A carriage rolls sideways along a hoist beam and carries one end of a loaded container spreader. It has two side plates, 350 mm apart; design one. Origin: the beam's centre, x along the beam, z up.

- Track rollers, 180 mm, at x = ±670, z = -10. Each cover has a 50 mm spigot and four M16 bolts on a 104 mm circle.
- A 90 mm trunnion at x = 0, z = 30 carries a rocking hanger: 143 kN per plate.
- The hanger's tops, around x = ±520 and z = -148, must meet this plate at 1.2 degrees of rocking.
- Cross ties at x = ±670, from z = -138 to -163.
- Three bridges, 160 mm wide, join the plates over the beam at x = -250, 40 and 330, from z = 105 to 137.
- A shift cylinder's pin at x = -405, z = 260 pulls on a cross plate about 90 mm behind it.

Outdoors, 80 a year.

The trunnion hangs midway between rollers 1,340 mm apart, so 143 kN makes 48 kNm at the centre. There the plate is 295 mm deep and 31.8 mm thick; with the trunnion's 90.2 mm hole taken out, it carries 112 MPa. It is S355, cut from plate, with the roller spigots' and bolts' holes drilled. The trunnion's hole is bored, as it leaves only 0.2 mm of play.

The outline follows its neighbours. The underside stays at z = -105 in the middle, then drops to two short faces over the hanger. These slope by 1.2 degrees, so the hanger lands flat on them and not on a corner. Past them, feet reach down to z = -175, which is 12 mm below the ties and leaves a ledge for their welds.

On one side a horn rises to z = 350, to hold the cross plate behind the cylinder. The trunnion, bridges and ties are welded in; the rollers' covers bolt on from outside, through 18 mm holes.

The model, in OpenSCAD:

```openscad
// Rear carriage plate, drawn about y = 0; on the carriage its middle lies 191 mm to one side of the beam's centre.

$fn = 96;

T25 = 25.4;
T32 = 31.75;
CLEAR_16 = 18;  // bolt holes
WELD_PLAY = 0.2;  // of a hole round what is welded into it; for a rolled section the hole is dressed to the measured length of stock
LUG_REACH = 90;
BEAM_W = 200;
SHIFT_BASE = -405;
SHIFT_Z = 260;
CARRIAGE_T = T32;
TRACK_T = T32;
ROLLER_D = 180;
ROLLER_PCD = 104;
ROLLER_PILOT = 50;
ROLLER_X = 670;  // the rear covers lie clear of the equaliser
ROLLER_Z = (ROLLER_D - BEAM_W) / 2;
TRACK_LOW = -BEAM_W / 2 - TRACK_T;
HANGER_GAP = 16;  // under the track
EQUALISER_SWING = 1.2;  // degrees until the equaliser's hangers meet the rear carriage
TIE_W = 100;  // a tie under the track closes the rear carriage below each pair of rollers
TIE_T = T25;
TIE_GAP = 6;
TIE_LAND = 12;
TRUNNION_D = 90;
TRUNNION_Z = 30;
LINK_X = 520;
eps = 0.1;

function unit(v) = v / norm(v);

// Points of the arc that rounds the corner (x, y, radius) between its neighbours.
function rounded(before, corner, after) =
    let (
        here = [corner[0], corner[1]],
        radius = corner[2],
        back = unit([before[0], before[1]] - here),
        on = unit([after[0], after[1]] - here),
        half = acos(back * on) / 2,
        reach = radius / tan(half),
        centre = here + unit(back + on) * radius / sin(half),
        from = here + back * reach - centre,
        to = here + on * reach - centre,
        start = atan2(from[1], from[0]),
        turn = atan2(cross(from, to), from * to),
        steps = max(2, ceil(abs(turn) * $fn / 360))
    )
    [for (i = [0:steps]) centre + radius * [cos(start + turn * i / steps), sin(start + turn * i / steps)]];

// A closed outline through corners (x, y, radius).
module outline(corners) {
    n = len(corners);
    polygon([
        for (k = [0:n - 1])
            each rounded(corners[(k + n - 1) % n], corners[k], corners[(k + 1) % n])
    ]);
}

STOP_FACE = [
    for (x = [LINK_X - 65, LINK_X + 70])
        [x, TRUNNION_Z + (x * sin(EQUALISER_SWING) + TRACK_LOW - HANGER_GAP - TRUNNION_Z) / cos(EQUALISER_SWING), 10]
];

module roller_holes() {
    circle(d = ROLLER_PILOT);
    for (a = [45:90:315])
        rotate(a) translate([ROLLER_PCD / 2, 0]) circle(d = CLEAR_16);
}

// foot: the corners under one end, from the middle outward.
module carriage_plate(roller_x, top, foot, hole, places) {
    horn = SHIFT_BASE - LUG_REACH - CARRIAGE_T - 8;
    end = concat(foot, [[foot[len(foot) - 1][0], 85, 60]]);
    other_end = [for (i = [len(end) - 1:-1:0]) [-end[i][0], end[i][1], end[i][2]]];

    rotate([90, 0, 0])
        difference() {
            linear_extrude(height = CARRIAGE_T, center = true)
                outline(concat(
                    end,
                    [
                        [LINK_X, top, 60],
                        [horn + 240, top, 60],
                        [horn + 170, SHIFT_Z + 90, 40],
                        [horn, SHIFT_Z + 90, 20],
                        [horn, 190, 40]
                    ],
                    other_end
                ));
            linear_extrude(height = CARRIAGE_T + 2 * eps, center = true) {
                for (x = [-roller_x, roller_x])
                    translate([x, ROLLER_Z]) roller_holes();
                for (p = places)
                    translate(p) circle(d = hole);
            }
        }
}

module rear_carriage_plate() {
    low = TRACK_LOW - TIE_GAP - TIE_T - TIE_LAND;
    foot = concat(
        [[LINK_X - 130, -105, 60]],
        STOP_FACE,
        [
            [ROLLER_X - TIE_W / 2 - TIE_LAND, low, 10],
            [ROLLER_X + ROLLER_D / 2, low, 30]
        ]
    );
    carriage_plate(ROLLER_X, 190, foot, TRUNNION_D + WELD_PLAY, [[0, TRUNNION_Z]]);
}

rear_carriage_plate();
```
